- This part joins a robot joint's reducer to the next link. Datum: the split between the two, positive into the joint.
- Reducer output: Ø134, its face at +8 mm, twelve M8 threads on a Ø100 circle.
- Next link: a socket of Ø190, 15.5 mm deep, with 24 radial holes for countersunk M5 screws 8 mm below the split and a slot for a Ø6 dowel.
- Lip seal 190 × 200 × 5 in the fixed housing, from +4 to +9 mm. Its lip runs on this part.
- The housing's Ø200 bore ends at +1 mm.
- A cable tube with a Ø45 end has to stand on the axis, held firmly enough to steady an encoder ring 167 mm above the split.
- Load: 1,150 N m peak, as torque or as bending.
- Dust and splashes outside; 800 a year.

The torque passes from twelve axial screws to 24 radial ones, so I make a thick floor with a spigot below it, turned from 6061-T6 bar.

At the reducer each M8 must hold 1,150 / 0.05 / 12 = 1.9 kN by friction. The floor is 13 mm thick, and a 2 mm deep recess centres it on the Ø134 output.

The spigot is Ø189.92, 0.08 mm under its socket, so it can be drawn out again. Its 8 mm wall gives the M5 screws their thread.

The seal's lip would wear bare aluminium, so the part is hard anodised and the track is Ø190. Below the track a rim of Ø199.2 stands 0.4 mm from the housing's bore and shields the seal from dust.

For the cable tube I bore Ø45.04 through the full floor, which gives a 13 mm long bonded seat.

CAD program (build123d, mm):

```python
"""Large hub."""

import math
from build123d import *

SPLIT_GAP = 1  # running gap between two housings
JOINT_SIZES = dict(
    name=("Large", "Elbow", "Wrist"),
    # Housing
    radius=(106, 90, 57),
    bulge=(26, 28, 18),  # the side away from the branch is drawn out by this much
    front=(108, 101, 82),  # branch axis to the output end
    step=(75, 62, 58),  # branch axis to the end of the bulge
    rear=(149, 129, 95),  # branch axis to the cap's face
    branch=(122, 118, 69),  # joint axis to the branch's end
    branch_radius=(104, 86, 55),
    rounding=(14, 13, 7),  # of the cap's rim and the bulge's end
    blend=(3, 4, 3),  # between branch and barrel
    wall=(5, 4.5, 4),
    mouth=(101, 84, 55),  # height of the oblique opening on the axis
    bulkhead=(14, 12, 9),  # takes the reducer's screws
    # Cap
    cap_wall=(4.5, 4, 4),
    facet=(70, 58, 38),  # the face slopes away from here on
    first_groove=(-12, -10, -6),
    groove_pitch=(12, 10, 6.5),
    groove_width=(6, 5, 3),
    groove_depth=(13, 11, 6),
    cap_screw=((4, 20), (4, 20), (3, 16)),
    cap_screw_inset=(8.5, 8, 6),
    boss_radius=(7, 7, 5),
    boss_depth=(16, 16, 13),  # its tapped hole is blind
    spacer=(8, 8, 6),  # washers in the gasket, on which the cap's screws draw up
    spigot_radius=(95, 78, 49.5),
    spigot_wall=(8, 8, 7),
    play=(0.08, 0.08, 0.06),  # of a spigot or a motor case in its bore, taken off the shaft
    band_width=(15, 14, 11),
    band_thickness=(1.5, 1.5, 1),
    split_screw=((5, 16), (5, 16), (4, 12)),
    split_screws=(24, 16, 8),
    split_row=(8, 7, 5.5),  # from the split to its screws
    dowel=((6, 16), (5, 16), (4, 12)),
    # Output hub, its lip seal, and the cable tube with the bearing at its free end
    hub_floor=(8, 7, 6),  # above the split
    hub_drop=(5, 3, 0),  # the floor goes on below the split
    seal=((190, 200, 5), (162, 172, 5), (97, 105, 4)),
    tube=((46, 2), (36, 2), (19, 1.5)),
    tube_bearing=((45, 55, 6), (35, 44, 5), (18, 24, 4)),
    nut_diameter=(50, 39, 21),
    nut_pitch=(0.75, 0.75, 0.5),
    # Hollow strain wave units 45, 40 and 20
    gear_flange=((195, 16), (170, 14), (95, 8)),
    gear_circle=(180, 158, 84),
    gear_screws=(18, 12, 12),
    gear_screw=((6, 35), (6, 30), (3, 20)),
    gear_body=((160, 44), (140, 40), (74, 25.5)),  # diameter, depth behind the flange
    gear_output=((134, 32), (118, 30), (62, 19)),  # diameter, height in front of the seat
    output_circle=(100, 88, 46),
    output_screw=((8, 25), (6, 20), (4, 12)),
    gear_input=((70, 8), (64, 8), (34, 6)),  # diameter, length behind the body
    gear_shaft=((62, 52), (55, 46), (26, 21)),  # outside, bore
    input_circle=(61, 55, 27.5),
    input_screw=((4, 10), (4, 10), (3, 8)),
    # Frameless motors; the wrist's is ordered 2 wider in the bore, to pass the bearing's seat
    stator=((150, 116, 25), (115, 87, 25), (70, 52, 18)),  # outside, bore, stack
    winding=((7.5, 3), (6.5, 2.8), (5, 2)),  # height of the end turns, bare rim round them
    slots=(36, 24, 18),
    poles=(42, 28, 20),
    rotor_bore=(98, 72, 42),
    # Motor case, rotor shaft and its rear bearing
    case_pilot=(168, 146, 79),
    case_diameter=(157, 121, 76),
    case_flange=(5, 4, 4),
    lead_slot=((22, 58), (22, 46), (15, 27.5)),  # width and inner radius: it passes the motor's lugs or plug, and the leads lie in it
    shaft_bore=(71, 63, 34),
    shaft_web=(5, 5, 4),
    bearing=((80, 100, 10), (70, 85, 7), (40, 50, 6)),
    balls=((5, 33), (3.5, 40), (2.5, 32)),
    brake_seat=((79, 76), (69, 67), (39.5, 37.6)),  # diameter, across the flats
    ring_seat=(75, 66, 37),
    # Brake, encoder and driver
    brake=((140, 24), (112, 20), (70, 16)),
    brake_circle=(128, 102, 62),
    brake_screw=((5, 35), (4, 30), (3, 25)),
    motor_ring=(88, 80, 48),
    output_ring=(64, 54, 32),
    post_circle=(100, 100, 60),
    board=((140, 112, 36), (140, 112, 36), (90, 70, 20)),  # diameter, across the flats, cable hole
    grommet=(30, 30, 16),  # its bore
    # Heat block, bedded on the motor case in thermal compound
    block_thickness=(20, 16, 12),
    block_hollow=(3, 2.5, 1.5),  # depth of the seat for the motor case
    block_width=(44, 36, 20),
    block_foot=((76, 22), (64, 22), (42, 14)),
    block_fillet=(5.5, 5.5, 3.5),
    block_span=(63, 55, 33),  # between its screws
    block_screw=((4, 30), (4, 30), (3, 20)),
    # Cables: diameters of the harness that comes to the joint and of the cores, and its distance from the axis
    harness=(9, 8, 6),
    drive_core=(2.6, 2.1, 1.6),  # 2.5, 1.5 and 0.75 mm2
    phase_core=(4, 4, 2.1),  # 6, 6 and 1.5 mm2
    lane=(5.5, 5, 4.5),
    tie_height=(38, 34, 27),  # of the harness over the driver: its cores rise from the plug's top and bend once, into the tie
)
MOUTH_ANGLE = 8
GROOVES = 7
GASKET = 1
LAND_PLAY = 1
PAD_FITTED = 3.5
FIT = 0.04  # play of a pilot or a bonded seat, on the diameter
DOWEL_FIT = 0.02  # a dowel's hole is reamed this much under where it is pressed in, and over where it slips
HUB_PILOT = 2
INPUT_SCREWS, OUTPUT_SCREWS = 6, 12
BRAKE_PILOT = 1.5
BRAKE_PLAY = 0.1  # taken off the rotor shaft, so that the brake disc's steel hub slides on it when warm too
SPRING_ROOM, SPRING_LIP = 1.5, 2.5  # behind the rotor's bearing
RING_LIFT = 0.7
LOWER_POST, UPPER_POST = (8, 6), (10, 8)  # height and stud
CARRIER = 2.5
CARRIER_FLOAT = 0.5
BOARD_THICKNESS = 1.6
BOARD_HOLE = 3.2
PLUGS = {"Power plug": (12.2, 12, 24, 2, 2, 5.7), "Signal plug": (9.6, 7.4, 17.5, 2, 2, 3), "Wrist plug": (15.6, 7.4, 17.5, 2, 4, 3),
         "Wrist motor plug": (12.6, 5.4, 18, 1, 3, 3.5), "Tool lead plug": (9.6, 7.4, 17.5, 2, 2, 3), "Brake plug": (6, 4.5, 9, 1, 2, 2),
         "Encoder plug": (12, 3.5, 8, 1, 7, 1.5), "Thermistor plug": (4.5, 3.5, 8, 1, 2, 1.5)}
PIN_HOLES = {"Power plug": 1.8, "Wrist motor plug": 1.9}
POWER_PEG = (-5.6, -5.3)
TERMINAL_Y = 57
TERMINAL_PITCH = 18
TERMINAL_PINS, TERMINAL_PIN_HOLE = 8.87, 1.85  # side of the square of its nine pins
LARGE_SOCKETS = dict(
    shaft=("Power plug", 0, -52, 90), shaft_signal=("Signal plug", 13, -52, 90),
    branch=("Power plug", 34, -11, 0), branch_signal=("Signal plug", 33, -24, 0),
    brake=("Brake plug", -46, -16, 270), encoder=("Encoder plug", -44, 14, 90), thermistor=("Thermistor plug", -47, 41, 110))
ELBOW_SOCKETS = {name: socket for name, socket in LARGE_SOCKETS.items() if name != "shaft_signal"} | dict(shaft=("Wrist plug", 0, -47, 90))
WRIST_SOCKETS = dict(
    shaft=("Wrist plug", 0, -34, 90), branch=("Wrist plug", 17, -8, 0), motor=("Wrist motor plug", 0, 37, 270),
    brake=("Brake plug", -28, -9, 270), encoder=("Encoder plug", -27, 3, 90), thermistor=("Thermistor plug", -21.5, 31.5, 135))
TOOL_SOCKETS = WRIST_SOCKETS | dict(shaft=("Tool lead plug", *WRIST_SOCKETS["shaft"][1:]))
LARGE_TIES = dict(shaft=("Large", 0, -35.5, 90), branch=("Large", 48.5, -11, 0))
ELBOW_TIES = dict(shaft=("Wrist", *LARGE_TIES["shaft"][1:]), branch=("Elbow", *LARGE_TIES["branch"][1:]))
WRIST_TIES = dict(shaft=("Wrist", 0, -24, 90), branch=("Wrist", 25.5, -8, 0))
DRIVERS = {"Large driver": (LARGE_SOCKETS, LARGE_TIES), "Elbow driver": (ELBOW_SOCKETS, ELBOW_TIES),
           "Wrist driver": (WRIST_SOCKETS, WRIST_TIES), "Tool driver": (TOOL_SOCKETS, WRIST_TIES)}
METRIC = {3: (5.5, 3, 2.5, 0.5, 3.4), 4: (7, 4, 3, 0.7, 4.5), 5: (8.5, 5, 4, 0.8, 5.5), 6: (10, 6, 5, 1, 6.6),
          8: (13, 8, 6, 1.25, 9), 12: (18, 12, 10, 1.75, 13.5)}
DOWN = (Align.CENTER, Align.CENTER, Align.MAX)


def tan(degrees):
    return math.tan(math.radians(degrees))


def polar(radius, degrees):
    return radius * math.cos(math.radians(degrees)), radius * math.sin(math.radians(degrees))


def circle_of(diameter, count, start=0):
    """Points spaced evenly round a bolt circle."""
    return [polar(diameter / 2, start + 360 * k / count) for k in range(count)]


def clearance(d):
    return METRIC[d][4]


def pins(plug):
    """Where a plug's pins lie about its middle; its rows follow each other along x."""
    rows, columns, spacing = PLUGS[plug][3:]
    return [((row - (rows - 1) / 2) * spacing, (column - (columns - 1) / 2) * spacing) for column in range(columns) for row in range(rows)]


class Joint:
    """One column of JOINT_SIZES, and the heights along the joint's axis that follow from it."""

    def __init__(self, column, driver):
        vars(self).update({key: row[column] for key, row in JOINT_SIZES.items()}, driver=driver)
        self.sockets, self.tie_sizes = DRIVERS[driver]
        self.split_z = -self.front - SPLIT_GAP
        self.gear_z = self.split_z + self.hub_floor + self.gear_output[1]
        self.seat_z = self.gear_z + self.case_flange
        self.floor_z = self.seat_z + self.bulkhead
        self.input_z = self.gear_z + self.gear_body[1] + self.gear_input[1]
        self.stack_z = self.input_z + 3
        self.bearing_z = self.stack_z + self.stator[2] + self.winding[0] + 2.5
        self.case_z = self.bearing_z + self.bearing[2] + SPRING_ROOM + SPRING_LIP
        self.brake_z = self.case_z - BRAKE_PILOT
        self.flats_z = self.brake_z  # the rotor shaft's flats run on under the brake disc's hub, so the disc floats
        self.across_flats = self.brake_seat[1] - BRAKE_PLAY
        self.post_z = self.brake_z + self.brake[1]
        self.ring_z = self.post_z + RING_LIFT
        self.reader_z = self.post_z + LOWER_POST[0]
        self.carrier_z = self.reader_z + BOARD_THICKNESS
        self.tube_bearing_z = self.carrier_z + CARRIER_FLOAT
        self.nut_z = self.tube_bearing_z + self.tube_bearing[2]
        self.board_z = self.carrier_z + CARRIER + UPPER_POST[0]
        self.parts_z = self.board_z + BOARD_THICKNESS
        self.slab_z = self.rear - self.groove_depth - self.cap_wall  # under the cap's grooves
        self.sink_height = self.slab_z - PAD_FITTED - self.parts_z
        self.shelf_z = self.case_z - self.block_foot[1]
        self.lead_z = self.stack_z + self.stator[2] + self.winding[0]
        self.block_x = self.block_hollow - self.case_diameter / 2  # the heat block's inner face
        self.block_height = self.rear - self.cap_wall - PAD_FITTED - self.shelf_z
        self.ball_circle = (self.bearing[0] + self.bearing[1]) / 2
        self.skirt_radius = self.seal[1] / 2 - 0.5
        self.seal_z = self.split_z + self.hub_floor + HUB_PILOT - 1  # the shoulder that the seal is pressed against
        self.reader_radius = self.post_circle / 2 + 4
        self.band_radius = self.branch_radius - self.band_thickness
        self.socket_depth = self.band_width + 0.5
        self.slot_depth = self.split_row + self.dowel[0] / 2 + 0.5
        self.cap_thread = 2 * self.cap_screw[0] + 1.5
        self.land_radius = self.radius - self.wall - LAND_PLAY
        self.mouth_plane = Plane((0, 0, self.mouth), (1, 0, tan(MOUTH_ANGLE)), (-tan(MOUTH_ANGLE), 0, 1))
        self.rim_plane = self.mouth_plane.offset(GASKET)
        self.branch_plane = Plane((self.branch, 0, 0), (0, 0, 1), (1, 0, 0))
        self.neck_plane = Plane((0, 0, -self.front), (1, 0, 0), (0, 0, -1))
        x, y = polar(self.radius - self.cap_screw_inset, 45)
        self.cap_holes = [(x, y), (-x - self.bulge, y), (-x - self.bulge, -y), (x, -y)]
        self.gear_holes = circle_of(self.gear_circle, self.gear_screws)
        self.output_holes = circle_of(self.output_circle, OUTPUT_SCREWS)
        self.output_thread = self.output_screw[1] - self.hub_floor - self.hub_drop + 2
        self.input_holes = circle_of(self.input_circle, INPUT_SCREWS)
        self.brake_holes = circle_of(self.brake_circle, 4)
        self.post_holes = circle_of(self.post_circle, 4, 45)
        self.block_holes = [(self.block_x - self.block_thickness / 2, side * self.block_span / 2) for side in (1, -1)]
        self.ties = {name: Pos(x, y) * Rot(0, 0, angle) for name, (_, x, y, angle) in self.tie_sizes.items()}
        self.terminals = [] if "motor" in self.sockets else [(k * TERMINAL_PITCH, TERMINAL_Y) for k in (-1, 0, 1)]
        self.groove_places = [self.first_groove + k * self.groove_pitch for k in range(GROOVES)]

    def mouth_z(self, x):
        return self.mouth + x * tan(MOUTH_ANGLE)

    def cap_seat_z(self, x):
        """Height of the face under a cap screw's head."""
        return self.mouth_z(x) + self.cap_screw[1] - 2 * self.cap_screw[0]

    def on_mouth(self, x, y):
        """Where a line parallel to the axis meets the oblique plane, in that plane."""
        return x * math.hypot(1, tan(MOUTH_ANGLE)), y

    def radial(self, degrees, radius):
        """A place on a split's ring of screws, looking outward."""
        return Rot(0, 0, degrees) * Pos(radius, 0, -self.split_row) * Rot(0, 90, 0)

    def split_holes(self, radius):
        return [self.radial((k + 0.5) * 360 / self.split_screws, radius) for k in range(self.split_screws)]

    def dowel_hole(self, radius):
        return self.radial(90, radius)


LARGE = Joint(0, "Large driver")


def half_section(*corners):
    """Half section of a turned piece from corners (radius, z); a third number is a chamfer or, if negative, a radius."""
    with BuildSketch(Plane.XZ) as sketch:
        Polygon(*[corner[:2] for corner in corners], align=None)
        for radius, z, size in (corner for corner in corners if len(corner) == 3):
            vertex = sketch.vertices().sort_by_distance((radius, z, 0))[0]
            if size > 0:
                chamfer(vertex, size)
            else:
                fillet(vertex, -size)
    return sketch.sketch


def spigot_holes(j):
    """Cutters for the tapped holes and the dowel hole through a split's spigot."""
    with BuildPart() as holes:
        with Locations(*j.split_holes(j.spigot_radius + 1)):
            Cylinder(j.split_screw[0] / 2, j.spigot_wall + 2, align=DOWN)
        with Locations(j.dowel_hole(j.spigot_radius + 1)):
            Cylinder((j.dowel[0] - DOWEL_FIT) / 2, j.spigot_wall + 2, align=DOWN)
    return holes.part


def spigot_corners(j):
    """The spigot's part of a half section, from its bore round to its shoulder."""
    return (j.spigot_radius - j.spigot_wall, 0.5 - j.band_width, 0.5), (j.spigot_radius - j.play / 2, 0.5 - j.band_width, 0.8), (j.spigot_radius - j.play / 2, 0)


def hub_section(j):
    """From the split at z = 0: the spigot below; above, a rim that shields the seal, the seal's track, and the pilot for the reducer's output."""
    rim, track, pilot, bore = j.seal[1] / 2 - 0.4, j.seal[0] / 2, j.gear_output[0] / 2 + FIT / 2, (j.tube_bearing[0] + FIT) / 2
    shield, top = j.seal_z - j.split_z - j.seal[2] - 0.5, j.hub_floor + HUB_PILOT
    return half_section(*spigot_corners(j), (rim, 0, 0.3), (rim, shield, 0.3), (track, shield, -1), (track, top, 1), (pilot, top, 0.4), (pilot, j.hub_floor),
                        (bore, j.hub_floor), (bore, -j.hub_drop, 0.5), (j.spigot_radius - j.spigot_wall, -j.hub_drop, -1))


def driver(j):
    with BuildPart() as part:
        with BuildSketch():
            Circle(j.board[0] / 2)
            Rectangle(j.board[1], j.board[0] + 1, mode=Mode.INTERSECT)
            Circle(j.board[2] / 2, mode=Mode.SUBTRACT)
            with Locations(*j.post_holes, *j.ties.values()):
                Circle(BOARD_HOLE / 2, mode=Mode.SUBTRACT)
            for plug, x, y, angle in j.sockets.values():
                if plug in PIN_HOLES:
                    with Locations(Pos(x, y) * Rot(0, 0, angle)):
                        with Locations(*pins(plug), *[POWER_PEG] * (plug == "Power plug")):
                            Circle(PIN_HOLES[plug] / 2, mode=Mode.SUBTRACT)
            for terminal in j.terminals:
                with Locations(terminal):
                    with GridLocations(TERMINAL_PINS / 2, TERMINAL_PINS / 2, 3, 3):
                        Circle(TERMINAL_PIN_HOLE / 2, mode=Mode.SUBTRACT)
        extrude(amount=BOARD_THICKNESS)
    return part.part


j = LARGE

with BuildPart() as part:
    revolve(hub_section(j), Axis.Z)
    with Locations(*j.output_holes):
        Hole(clearance(j.output_screw[0]) / 2)
    add(spigot_holes(j), mode=Mode.SUBTRACT)

result = part.part
```
